Design the small gear between a 30 rpm worm gear motor and the crank of a robot's lifting ramp. It must slip when the ramp jams, so it sits loose on its shaft between two friction washers, which alone turn it.

- Shaft seat: 9.98 mm diameter.
- Friction washers: 20 mm outside, 10.2 mm inside, one against each side of the gear, squeezed with 735 N.
- Mating gear: 65 teeth, module 1, 20° pressure angle, 7 mm wide, centred on this gear's width; its axis is 42 mm away.
- Torque: the clutch slips at 3.2 N m.
- Dry, indoors, for a few minutes at a time.
- One piece a year.

The centre distance settles the teeth: 2 × 42 − 65 = 19 at module 1. That is above the 17 at which a 20° hob begins to undercut.

Width is less obvious. The big gear's tips come within 8.5 mm of this axis, and the friction washers reach out to 10 mm, so the washers overlap the big gear. At 9 mm wide, the pinion holds each washer 1 mm clear of the 7 mm gear.

At slip the teeth carry 3.2 / 0.0095 = 337 N. Over 7 mm of contact, with a form factor of 0.31, that bends them with 337 / (7 × 1 × 0.31) = 155 MPa, which C45 steel bears without hardening.

The bore is a plain reamed 10 mm with no keyway, since a key would defeat the clutch. It leaves 3.25 mm of steel under the teeth. Both sides are flat for the washers, and one bore edge has a 0.3 mm chamfer. The blank is turned and reamed, then hobbed straight through.

The part in CadQuery (millimetres):

```python
"""Lift pinion."""

import math
import cadquery as cq

BREAK = 0.3
MODULE, BACKLASH, PINION_TEETH, PINION_WIDTH = 1, 0.08, 19, 9
CLUTCH_BORE = 10


def polar(radius, degrees):
    angle = math.radians(degrees)
    return radius * math.cos(angle), radius * math.sin(angle)


def gear_outline(teeth, backlash=BACKLASH):
    """Involute teeth of 20 degrees, one of them on +X."""
    pitch = MODULE * teeth / 2
    base, root, tip = pitch * math.cos(math.radians(20)), pitch - 1.25 * MODULE, pitch + MODULE

    def involute(r):
        pressure = math.acos(min(base / r, 1))
        return math.tan(pressure) - pressure

    def half(r):
        return math.degrees((math.pi * MODULE / 2 - backlash) / (2 * pitch) + involute(pitch) - involute(r))

    foot = max(base, root)
    middle = (foot + tip) / 2
    step = 360 / teeth
    outline = cq.Workplane("XY").moveTo(*polar(root, -half(foot)))
    for k in range(teeth):
        a = 360 * k / teeth
        if foot > root:
            outline = outline.lineTo(*polar(foot, a - half(foot)))
        outline = (
            outline
            .threePointArc(polar(middle, a - half(middle)), polar(tip, a - half(tip)))
            .threePointArc(polar(tip, a), polar(tip, a + half(tip)))
            .threePointArc(polar(middle, a + half(middle)), polar(foot, a + half(foot)))
        )
        if foot > root:
            outline = outline.lineTo(*polar(root, a + half(foot)))
        outline = outline.threePointArc(polar(root, a + step / 2), polar(root, a + step - half(foot)))
    return outline.close()


teeth = PINION_TEETH
width = PINION_WIDTH

result = (
    gear_outline(teeth)
    .extrude(width)
    .faces("<Z")
    .workplane(origin=(0, 0, 0))
    .cskHole(CLUTCH_BORE, CLUTCH_BORE + 2 * BREAK, 90)
)
```
